Job: collect the cooling air from the last battery of a row and lead it to a fan, and be the row's rear stop as well. It fits a passenger drone with one row on each side, mirrored; 12 a year.

The battery's end face is 100 wide and 240 high, its upright edges rounded by 8 mm. It stands 35 mm in front of a flat aluminium bulkhead. Two upright air ways, each 8 × 200 mm and centred in height, lie 38 mm either side of its middle. The fan sits behind the bulkhead: a 57 mm opening, 14.5 mm inboard of the battery's middle and 48 mm below it. A riveted tab lies on the bulkhead from 22.5 mm outboard of the battery's middle, standing up to 4 mm off it. A tail-first landing at 3 g pushes 21.6 kg of batteries, 636 N, against this part. Warm, dry air, 60 °C at most; should a cell fail, the hot, flammable gas that it vents leaves by the same way.

The part is a short open funnel with an offset, made twelve times a year, so I have it cut and folded from 1 mm stainless steel sheet (304), in four pieces that are TIG-welded along the corners and deburred. It is bonded to the bulkhead by its rear edge, and riveted there by two feet.

Printing it in PA12 powder would be easier, but PA12 doesn't stand the gas of a failing cell: it melts at about 180 °C and burns, and the gas comes at several hundred degrees. The steel melts only at about 1400 °C. It makes the collar heavier: 25 cm³ at 7.9 g/cm³ is about 200 g, against some 40 g for a printed one with 2 mm walls.

The glue doesn't stand the gas either; it seals the rear edge, and rivets hold the collar when it is gone. For them a 20 mm foot is turned inward at the top and bottom of the rear edge, each held to the bulkhead by a 4.8 mm steel blind rivet. Below the fan's opening there is room for it: 108 - 48 - 28.5 = 31.5 mm. The rivets are set through the mouth before the batteries go in, with a long nose at most 20 mm wide, as they sit 10 mm from the wall. I ask the bulkhead's designer for a 4.9 mm hole behind each foot: in line with the middle of the fan's opening, 98 mm above and below the battery's mid-height.

At the bulkhead it is 66 mm wide, centred on the fan's opening, and stays straight for 6 mm to pass the 4 mm high tab. From there the outboard side widens at about 45° to a 94 mm mouth centred on the battery. The mouth is 91.6 mm wide inside, and the air ways span 84 mm, so both are open over their full height. The collar is 218 mm high, which also takes in the fan's opening.

The walls are 1 mm thick, the slanting part of the outboard one too. The bends are drawn sharp, and are folded with an inside radius of 1 mm. The side walls face the battery's rounded edges, so the top and bottom edges do the stopping: 2 × 84 × 1 = 168 mm² under 636 N is 3.8 MPa, which is little for steel. The collar is symmetrical about mid-height, so turning it over makes the other side's part.

CAD program (CadQuery, mm):

```python
"""Air collar."""

import cadquery as cq

BOND = 0.15  # glue line
REAR_BULKHEAD_Y = -290
RACK_X = 314
PACK = (100, 180, 240)
PACKS_Y = (-165, 16, 197)
BAY_REAR = PACKS_Y[0] - PACK[1] / 2 - 0.5
FAN_AT = (249, 262)
COLLAR_W, COLLAR_H, COLLAR_WALL, COLLAR_MOUTH = 66, 218, 1, 94  # stainless steel sheet
COLLAR_SLANT = 0.414  # 1 / cos(45) - 1, and also tan(22.5): keeps the sheet's thickness past the 45 degree bend
COLLAR_FOOT, FOOT_RIVET_AT, FOOT_RIVET_HOLE = 20, 11, 4.9  # length and rivet's place, both from the collar's outside
PACK_X = RACK_X - PACK[0] / 2 - 0.5


def make_air_collar():
    """Gathers the air from the last battery's end for the fan, and is the row's rear stop. It stands on the bulkhead, and widens past the riveted tab.

    z = 0 is the edge that is bonded to the bulkhead, x = 0 the fan's middle, with x outboard, and y = 0 the battery's mid-height."""
    mouth, deep = PACK_X - FAN_AT[0], BAY_REAR - REAR_BULKHEAD_Y - BOND

    def funnel(wall):
        slant = COLLAR_SLANT * wall
        x, bend = COLLAR_W / 2 - wall, 6 + slant
        mouth_x, mouth_half = mouth - slant / 2, (COLLAR_MOUTH - slant) / 2 - wall
        return (
            cq.Workplane("XZ")
            .polyline([(-x, 0), (x, 0), (x, bend), (mouth_x + mouth_half, deep), (mouth_x - mouth_half, deep), (-x, bend)])
            .close()
            .extrude(COLLAR_H / 2 - wall, both=True)  # welded corners
        )

    feet = (  # riveted to the bulkhead
        cq.Workplane("XY")
        .pushPoints([(0, way * (COLLAR_H - COLLAR_FOOT) / 2) for way in (1, -1)])
        .rect(COLLAR_W, COLLAR_FOOT)
        .pushPoints([(0, way * (COLLAR_H / 2 - FOOT_RIVET_AT)) for way in (1, -1)])
        .circle(FOOT_RIVET_HOLE / 2)
        .extrude(COLLAR_WALL)
    )
    return funnel(0).cut(funnel(COLLAR_WALL)).union(feet)


result = make_air_collar()
```
